Near the slow end of an actuator's gear train, this part takes drive from a fine pinion and passes it to the gear on the lead screw. It turns on a fixed 1 mm pin. Distances run from the end next to the gearbox's rear plate.

- Input: pinion of 10 teeth, module 0.2, 20°, shift +0.45, tip diameter 2.58, 3.8 mm away, from 2.45 to 4.25. Reduction 2.8.
- Output: gear of 26 teeth, module 0.3, tip diameter 8.4, 6.3 mm away, from 0.11 to 1.61. Reduction 1.625.
- Length available: 4.00 mm; another gear turns beyond it.
- The parts on both pins can float about 0.2 mm together.
- Torque when stalled: 49 mN·m, either way.
- Greased. 20,000 a year.

The two reductions need 28 teeth at module 0.2 for the input and 16 at module 0.3 for the output. Stalled, the input teeth carry 49 / 2.8 = 18 N before friction, and the output teeth 49 / 2.4 = 20 N with it. Hence case-hardened 16MnCr5. Both sets are metal injection moulded in one piece, because a hob can't run out between them; the bore is then reamed to 1.04 mm.

Lengths follow from what would collide. The output pinion's tip radius of 2.7 mm and the input pinion's 1.29 mm add up to more than the 3.8 mm between them. So the output teeth stop at 1.95 mm, 0.5 mm short of it, which covers the float. They still span the whole screw gear.

The wheel fills the rest, 1.91 mm, and meshes over 1.41 mm. A 0.1 mm boss takes the end thrust. The total of 3.96 mm leaves 0.04 mm of play.

CAD program (build123d, mm):

```python
"""Output cluster."""

import functools
import math
from build123d import *

LEAD_IN = 0.1
MODULE = 0.2
WHEEL_TEETH = 28
SHIFT = 0.45
OUT_MODULE = 0.3
OUT_PINION_TEETH = 16
PRESSURE_ANGLE, BACKLASH = 20, 0.03  # the backlash comes off the wheels
OUT_BACKLASH = 0.04  # off both gears of the last stage
STAGE, END_PLAY = 1.55, 0.04  # STAGE: from one wheel's plane to the next; END_PLAY: at each of a pin's four gaps
OUT_REACH = 0.9  # the output cluster is this much longer than the others
CLUSTER_L = 2 * STAGE - END_PLAY
TOOTH_LEAD = 0.15
OUT_PINION_W = STAGE + OUT_REACH - 0.5  # it ends 0.5 short of the input pinion; the two can float 0.2 together
BOSS_D = 1.6
BOSS_H = 0.1
RUNNING_BORE = 1.04


def turned(profile):
    """A round body about z from its half section, given as (diameter, z)."""
    with BuildPart() as body:
        with BuildSketch(Plane.XZ):
            with BuildLine():
                Polyline([(d / 2, z) for d, z in profile], close=True)
            make_face()
        revolve(axis=Axis.Z)
    return body.part


def tip_d(module, teeth, shift=0):
    return module * (teeth + 2 + 2 * shift)


@functools.cache
def toothed(module, teeth, shift=0, backlash=0):
    """The outline of an involute spur gear with one tooth on +x."""
    angle = math.radians(PRESSURE_ANGLE)
    base, tip = module * teeth / 2 * math.cos(angle), tip_d(module, teeth, shift) / 2
    foot = tip - 2.25 * module
    half = (math.pi / 2 + 2 * shift * math.tan(angle) - backlash / module) / teeth + math.tan(angle) - angle
    rolls = [math.sqrt(max(r / base, 1) ** 2 - 1) for r in (foot, tip)]
    rolls = [rolls[0] + (rolls[1] - rolls[0]) * k / 4 for k in range(5)]
    flank = [(base * math.hypot(1, t), half - t + math.atan(t)) for t in rolls]

    def at(r, a):
        return r * math.cos(a), r * math.sin(a)

    with BuildSketch() as outline:
        with BuildLine():
            for k in range(teeth):
                middle, step = 2 * math.pi * k / teeth, 2 * math.pi / teeth
                for way in (-1, 1):
                    Spline([at(r, middle + way * a) for r, a in flank])
                    if foot < base:
                        Line(at(foot, middle + way * half), at(base, middle + way * half))
                ThreePointArc(at(tip, middle - flank[-1][1]), at(tip, middle), at(tip, middle + flank[-1][1]))
                ThreePointArc(at(foot, middle + flank[0][1]), at(foot, middle + step / 2), at(foot, middle + step - flank[0][1]))
        make_face()
    return outline.sketch


bore = RUNNING_BORE
mouth = LEAD_IN
pinion = toothed(OUT_MODULE, OUT_PINION_TEETH, 0, OUT_BACKLASH)
pinion_w = OUT_PINION_W
length = CLUSTER_L + OUT_REACH
bore = bore
mouth = mouth

tip, face = tip_d(MODULE, WHEEL_TEETH, -SHIFT), length - BOSS_H
with BuildPart() as gear:
    extrude(pinion, amount=pinion_w)
    with BuildSketch(Plane.XY.offset(pinion_w)):
        add(toothed(MODULE, WHEEL_TEETH, -SHIFT, BACKLASH))
    extrude(amount=face - pinion_w)
    add(turned([(tip - 2 * TOOTH_LEAD, face), (tip + 2 * TOOTH_LEAD, face), (tip + 2 * TOOTH_LEAD, face - 2 * TOOTH_LEAD)]), mode=Mode.SUBTRACT)
    with Locations((0, 0, length)):
        Cylinder(BOSS_D / 2, BOSS_H, align=(Align.CENTER, Align.CENTER, Align.MAX))
        Hole(bore / 2)
        if mouth:
            CounterSinkHole(bore / 2, bore / 2 + mouth, counter_sink_angle=90)

result = gear.part
```
